Design the cover for the service opening in a chiller's rear panel, through which the pump's wearing parts are changed. In mm from the cabinet's centre line (x) and the floor (z), the opening runs from x 57 to 173 and z 85.5 to 201.5, and the panel has M4 threads at (46, 100), (46, 190) and (160, 212), whose screws carry 8 mm washers. A drain fitting, 31.2 across its corners, sticks out at (115, 116) and stays on the pump when the cover is taken off. The panel is free for the cover from x -20 to 183 and z 60 to 240; the yearly need is 2,000.

A flat plate is enough, since the cover only closes a hole and carries nothing. It is laser-cut from 1.2 mm DC01 and powder-coated, 146 x 144 mm, with no bends.

It overlaps the opening on every side, by 21 mm at x 57, 20.5 mm above, 9 mm at x 173 and 7.5 mm below. The three 4.5 mm screw holes lie in the two wide laps, where the 8 mm washers sit fully on metal. The lower lap is narrower than a washer.

The drain fitting passes through a 34 mm hole. That leaves 1.4 mm round its corners, so the plate lifts straight off over the fitting, and the loop need not be opened just to look at the pump.

The part in build123d (millimetres):

```python
"""Pump hatch. The pump's cover, impeller and seal come out this way."""

from math import radians, sin, sqrt
from build123d import *

RIGHT, BACK, UP = Vector(1, 0, 0), Vector(0, 1, 0), Vector(0, 0, 1)
LEFT, FRONT, DOWN = -RIGHT, -BACK, -UP
CUT = Mode.SUBTRACT
LOW = (Align.CENTER, Align.CENTER, Align.MIN)
SIDES = (-1, 1)
HALF = 190.5
DEPTH = 640
SKIN, SHEET, BASE_T = 1.2, 1.5, 2.5
DIMPLE = 2.7
FRAME = HALF - SKIN - DIMPLE
WALL_Y, REAR_Y = 72, DEPTH - SHEET  # bulkhead's front face, rear panel's inner face
BASE_Y = 16
SKIRT_Z = 54
SHELF_Z = 400
LIP_Y = 9
CLEAR = {3: 3.4, 4: 4.5, 5: 5.5, 6: 6.6}
CASTOR_H = 70
DECK = CASTOR_H + BASE_T
SLOPE_Z = 475
SLOPE = Plane((0, LIP_Y, SLOPE_Z), x_dir=RIGHT, z_dir=FRONT + UP)
ROW = 56
KEY_X = -116
SCREEN_DEEP = 8.5
KEY_BOARD_Z = -10
BOARD_T = 1.6
BOSS_DEEP, BOSS_ROW, BOSS_X = 26, 95, (-174, -72, 174)
SCREEN_BOSSES = [(s * 58, ROW + t * 30) for s in SIDES for t in SIDES]
KEY_BOSS_X = 17
TAKE_Z = 394
SPINDLE_Y = 36
SPINDLE_L = 300
JOURNAL_L = 5
MODULE = 1.5
GEAR_TEETH = 40
PINION_TEETH = 30
MESH_ANGLE = 18
GEAR_X = -SPINDLE_L / 2 - JOURNAL_L
PINION_AT = Vector(GEAR_X, SPINDLE_Y, TAKE_Z) + BACK.rotate(Axis.X, MESH_ANGLE) * MODULE * (GEAR_TEETH + PINION_TEETH) / 2
DRIVE = Plane(PINION_AT + RIGHT * 12, x_dir=UP, z_dir=LEFT)  # the gear motor's face
DRIVE_HOLES = [(s * 13.4, -0.75) for s in SIDES]
LEAF_T = 0.2
LEAF_ROOT = (63.5, 94)
LEAF_SCREW_Z = 84
TUBE_PITCH = 25.4
ROWS = 4
ROW_TUBES = 11
COIL = Vector(0, 123, 238)
COIL_SCREW_X = 145
COIL_SCREW_Z = 120
COIL_DEEP = COIL.Y - WALL_Y - SHEET
SHROUD_Y = 194
FAN_HOLES = 230
CIRCUIT = [COIL + Vector(0, ((ROWS - 1) / 2 - row) * sin(radians(60)), (-1) ** row * (k - (ROW_TUBES - 1.5) / 2)) * TUBE_PITCH
           for row in range(ROWS) for k in range(ROW_TUBES)]  # in the order of flow, against the air; 4.4 kW condense 27 K above the room
PIPE_X = -170
STUB_X = -135
COMPRESSOR = Vector(-42, 400, DECK)
COMPRESSOR_FEET = [COMPRESSOR + (s * 62, t * 112, 0) for s in SIDES for t in SIDES]
EVAPORATOR = Vector(-120, 577.5, 237)
BOIL_IN, BOIL_OUT = (Vector(STUB_X, EVAPORATOR.Y - 21, EVAPORATOR.Z + s * 86) for s in SIDES)
HOT_TEE, COLD_TEE = (Vector(PIPE_X, y, BOIL_IN.Z) for y in (200, 510))
TEE_STOP, VALVE_STOP, LINK_L = 5, 13, 52
HOT_VALVE, EXPANSION = HOT_TEE + BACK * (TEE_STOP + LINK_L + VALVE_STOP), COLD_TEE + FRONT * (TEE_STOP + LINK_L + VALVE_STOP)
DRIER = Vector(PIPE_X, 362, CIRCUIT[-1].Z)
BRACKET_X = PIPE_X + 17
LUG_T = 2
VALVE_HOLES, CLIP_HOLE = [Vector(BRACKET_X - PIPE_X - LUG_T, s * 16, -14) for s in SIDES], Vector(BRACKET_X - PIPE_X - LUG_T, 0, 24)
MANIFOLD = Vector(106, REAR_Y, 465)
SUPPLY_DEEP = 55
MANIFOLD_HOLES = [Vector(s * 11, 0, t * 10) for s in SIDES for t in SIDES]
CASING_T = 42
COVER_T = 14
PUMP_PCD = 85
PORT_Z = 25
PUMP_BOLTS = [(s * PUMP_PCD / sqrt(8), t * PUMP_PCD / sqrt(8)) for s in SIDES for t in SIDES]
MOTOR_H, MOTOR_FEET = 71, [(s * 56, z) for s in SIDES for z in (-45, -135)]
PUMP = Plane((115, REAR_Y - SUPPLY_DEEP - PORT_Z, DECK + MOTOR_H), x_dir=LEFT, z_dir=BACK)
DRAIN_R = 27.5
DRAIN = PUMP.from_local_coords((0, -DRAIN_R, CASING_T + COVER_T))
HATCH_X = (36, 182)
HATCH_Z = (78, 222)
TANK_FEET = [Vector(x, y, SHELF_Z) for x in (85, 142) for y in (287, 390)]  # behind the fan, where a key reaches; the front lies on its jacket
BOARD = Vector(-98, 225, SHELF_Z - SHEET + 10)
BOARD_SIZE = (160, 120)
BOARD_HOLES = [(s * (BOARD_SIZE[0] / 2 - 5), t * (BOARD_SIZE[1] / 2 - 5)) for s in SIDES for t in SIDES]
SUPPLY = Vector(-128, 425, SHELF_Z)
RELAYS = [Vector(-45, y, SHELF_Z) for y in (440, 545)]
SPLASH_X = 4
M4 = "ISO7380 M4x6"
BASE_SEATS = [(y, SKIRT_Z) for y in (160, 490)]
WALL_SEATS, REAR_SEATS = ([(y, z) for z in (270, 480)] for y in (WALL_Y + 14, DEPTH - 14))
COIL_SEATS = [(s * COIL_SCREW_X, COIL.Z + t * COIL_SCREW_Z) for s in SIDES for t in SIDES]
SCREWS = {
    "Ledge screw": (M4, [(s * 50, BASE_Y - SKIN, SKIRT_Z) for s in SIDES], FRONT),
    "Bulkhead screw": (M4, [(s * 80, WALL_Y + 12, DECK + SHEET) for s in SIDES], UP),
    "Rear screw": (M4, [(s * 165, DEPTH, SKIRT_Z) for s in SIDES], BACK),
    "Shelf front screw": (M4, [(x, WALL_Y, 429) for x in (-60, 174)], FRONT),
    "Shelf rear screw": (M4, [(s * 165, DEPTH, SHELF_Z + 10) for s in SIDES], BACK),
    "Top screw": (M4, [(s * 130, DEPTH + SKIN, 540) for s in SIDES], BACK),
    "Left screw": (M4, [(-FRAME - SKIN, y, z) for y, z in BASE_SEATS + WALL_SEATS + REAR_SEATS], LEFT),
    "Right screw": (M4, [(FRAME + SKIN, y, z) for y, z in BASE_SEATS + WALL_SEATS + REAR_SEATS], RIGHT),
    "Condenser screw": (M4, [(x, WALL_Y, z) for x, z in COIL_SEATS], FRONT),
    "Shroud screw": (M4, [(x, COIL.Y + COIL_DEEP + SHEET, z) for x, z in COIL_SEATS], BACK),
    "Fan screw": ("ISO7380 M4x10", [(s * FAN_HOLES / 2, SHROUD_Y + 4, COIL.Z + t * FAN_HOLES / 2) for s in SIDES for t in SIDES], BACK),
    "Evaporator screw": (M4, [(EVAPORATOR.X - 18, DEPTH, EVAPORATOR.Z + s * 35) for s in SIDES], BACK),
    "Drive bracket screw": (M4, [(DRIVE.origin.X + dx, WALL_Y, 448) for dx in (10, 28)], FRONT),
    "Splash wall screw": (M4, [(SPLASH_X - 12, y, SHELF_Z + SHEET) for y in (140, 320, 610)], UP),
    "Relay screw": (M4, [p + (0, s * 30, 2) for p in RELAYS for s in SIDES], UP),
    "Tank screw": (M4, [p + DOWN * SHEET for p in TANK_FEET], DOWN),
    "Hatch screw": (M4, [(x, DEPTH + SKIN, z) for x, z in ((46, 100), (46, 190), (160, 212))], BACK),
    "Valve bracket screw": (M4, [(BRACKET_X + 16, p.Y, DECK + BASE_T) for p in (HOT_VALVE, DRIER, EXPANSION)], UP),
    "Valve screw": (M4, [p + hole for p in (HOT_VALVE, EXPANSION) for hole in VALVE_HOLES] + [DRIER + CLIP_HOLE], LEFT),
    "Manifold screw": ("ISO7380 M5x10", [MANIFOLD + p + BACK * SHEET for p in MANIFOLD_HOLES], BACK),
    "Compressor bolt": ("ISO4017 M6x35", [p + UP * 24 for p in COMPRESSOR_FEET], UP),  # set with thread locker
    "Motor bolt": ("ISO4017 M6x16", [PUMP.from_local_coords((x, 7 - MOTOR_H, z)) for x, z in MOTOR_FEET], UP),
    "Pump screw": ("ISO4762 M6x70", [PUMP.from_local_coords((x, y, CASING_T + COVER_T)) for x, y in PUMP_BOLTS], BACK),
    "Drive screw": ("ISO7045 M3x4", [DRIVE.from_local_coords((x, y, SHEET)) for x, y in DRIVE_HOLES], LEFT),
    "Supply screw": ("ISO7045 M3x4", [SUPPLY + (s * 38.5, t * 58.5, -SHEET) for s in SIDES for t in SIDES], DOWN),
    "Board screw": ("ISO7045 M3x6", [BOARD + (x, y, BOARD_T) for x, y in BOARD_HOLES], UP),
    "Fascia screw": ("TAPPING 3.5x13", [SLOPE.from_local_coords((x, BOSS_ROW, -BOSS_DEEP - SHEET)) for x in BOSS_X], -SLOPE.z_dir),
    "Screen screw": ("TAPPING 2.9x8", [SLOPE.from_local_coords((x, y, -SCREEN_DEEP - BOARD_T)) for x, y in SCREEN_BOSSES], -SLOPE.z_dir),
    "Key board screw": ("TAPPING 2.9x8", [SLOPE.from_local_coords((KEY_X + s * KEY_BOSS_X, ROW, KEY_BOARD_Z - BOARD_T)) for s in SIDES], -SLOPE.z_dir),
    "Tensioner screw": ("TAPPING 2.9x6.5", [(x, LEAF_ROOT[0] - LEAF_T, LEAF_SCREW_Z) for x in (-110, 0, 110)], FRONT),
}


def seat(at, way, x_dir=None):
    return Plane(at, x_dir=x_dir, z_dir=way).location


def block(x, y, z, mode=Mode.ADD):
    with Locations(Vector(sum(x), sum(y), sum(z)) / 2):
        Box(*(abs(b - a) for a, b in (x, y, z)), mode=mode)


def rods(points, way, d, length, mode=Mode.ADD):
    with Locations(*[seat(p, way) for p in points]):
        Cylinder(d / 2, length, align=LOW, mode=mode)


def bores(points, way, *steps):
    """Stepped holes: (diameter, depth from the mouth)."""
    for d, depth in steps:
        rods(points, way, d, depth, CUT)


def shank(standard):
    return [float(n) for n in standard.split()[1].lstrip("M").split("x")]


def clearance(name, depth):
    standard, points, way = SCREWS[name]
    rods(points, -way, CLEAR.get(shank(standard)[0], shank(standard)[0] + 0.5), depth, CUT)


with BuildPart() as hatch:
    block(HATCH_X, (DEPTH, DEPTH + SKIN), HATCH_Z)
    bores([(DRAIN.X, DEPTH, DRAIN.Z)], BACK, (34, SKIN))
    clearance("Hatch screw", SKIN)

result = hatch.part
```
